To lock a drone's folding arm in line, a ring on the arm has to be screwed over the hinge by hand, in gloves and without tools. Measured outboard from the hinge pin, the fixed half has a nose whose upper 120° is a cone, 38.8 mm across at 10.5 mm and 36.4 mm at 20.5 mm. The moving half has an M36 x 2 outside thread from 20.5 to 39.8 mm, and a 28.575 mm tube runs on beyond it. Thrust closes the hinge, but the arm's weight opens it with 2 N m, and more in a hard landing. The ring must take up wear, must not shake loose, and must stay on the arm when the nose is free. Six to a drone makes 600 a year. Rain and dust are normal.

Since thrust does not load it, the ring's work is to remove play and hold the arm's weight. It is turned from 6061 and anodised, and the grip flutes are milled.

Its mouth has the nose's own taper, 1.2 mm in radius over 10 mm, so screwing it on wedges the nose down. Behind the taper and behind the thread I leave 2.5 mm of free length, by which it can run on as the faces wear. The thread engages over 16 mm, and 10.5 mm of travel frees the nose.

The outer end closes to a 29 mm lip around the tube. A groove there, 31 mm across, holds an O-ring of 1.5 mm cord in 1.2 mm of room. This grips the tube against vibration, and drags on it when the thread is off. The outside is 42.5 mm across with a 45 mm rim, and two bands of nine flutes give gloves a hold.

The part in build123d (millimetres):

```python
"""Collar. Along z. Its taper wedges the fork's nose, and an O-ring in its lip grips the tube."""

from build123d import *

NOSE_FROM = 10.5
NOSE_TO = 20.5
NOSE_R = 19.4
NOSE_TIP_R = 18.2
TAKE_UP = 2.5                                   # the collar can run on this far, so that its taper always wedges
THREAD_D = 36
SLEEVE_TO = 39.8
COLLAR_R, COLLAR_RIM_R, COLLAR_TO, COLLAR_LIP, COLLAR_END_R, COLLAR_BORE = 21.25, 22.5, 46.5, SLEEVE_TO + TAKE_UP, 17.5, 29
COLLAR_RELIEF, RING_X, RING_GROOVE_D, RING_GROOVE_W = 39.2, 44.4, 31, 2
FLUTES, FLUTE_STEP, FLUTE_R, FLUTE_DEPTH, FLUTE_FROM = 9, 11, 1.6, 0.55, 13.5


def outline(points, radius=0, plane=Plane.XY):
    with BuildSketch(plane) as sketch:
        with BuildLine():
            Polyline(*points, close=True)
        make_face()
        if radius:
            fillet(sketch.vertices(), radius)
    return sketch.sketch


def turned(profile):
    """A body of revolution about z from (radius, z) corners."""
    with BuildPart() as part:
        revolve(outline(profile, plane=Plane.XZ), Axis.Z)
    return part.part


COLLAR_OUTSIDE = [(COLLAR_RIM_R, NOSE_FROM), (COLLAR_RIM_R, NOSE_FROM + 1.5), (COLLAR_R, FLUTE_FROM), (COLLAR_R, COLLAR_TO - 4), (COLLAR_END_R, COLLAR_TO)]
FLUTE_ANGLES = [(k - (FLUTES - 1) / 2) * FLUTE_STEP for k in range(FLUTES)]
FLUTE_CIRCLE = COLLAR_R + FLUTE_R - FLUTE_DEPTH

r, lip, groove = THREAD_D / 2, COLLAR_BORE / 2, RING_GROOVE_W / 2
with BuildPart() as part:
    add(turned([*COLLAR_OUTSIDE, (lip, COLLAR_TO), (lip, RING_X + groove), (RING_GROOVE_D / 2, RING_X + groove), (RING_GROOVE_D / 2, RING_X - groove), (lip, RING_X - groove),
                (lip, COLLAR_LIP), (r + 0.2, COLLAR_LIP), (r + 0.2, COLLAR_RELIEF), (r, COLLAR_RELIEF), (r, NOSE_TO + TAKE_UP), (NOSE_TIP_R, NOSE_TO + TAKE_UP), (NOSE_TIP_R, NOSE_TO), (NOSE_R, NOSE_FROM)]))
    with BuildSketch(Plane.XY.offset(FLUTE_FROM + 1)):
        for start in (90, 270):
            with PolarLocations(FLUTE_CIRCLE, FLUTES, start + FLUTE_ANGLES[0], FLUTES * FLUTE_STEP):
                Circle(FLUTE_R)
    extrude(amount=COLLAR_TO, mode=Mode.SUBTRACT)

result = part.part
```
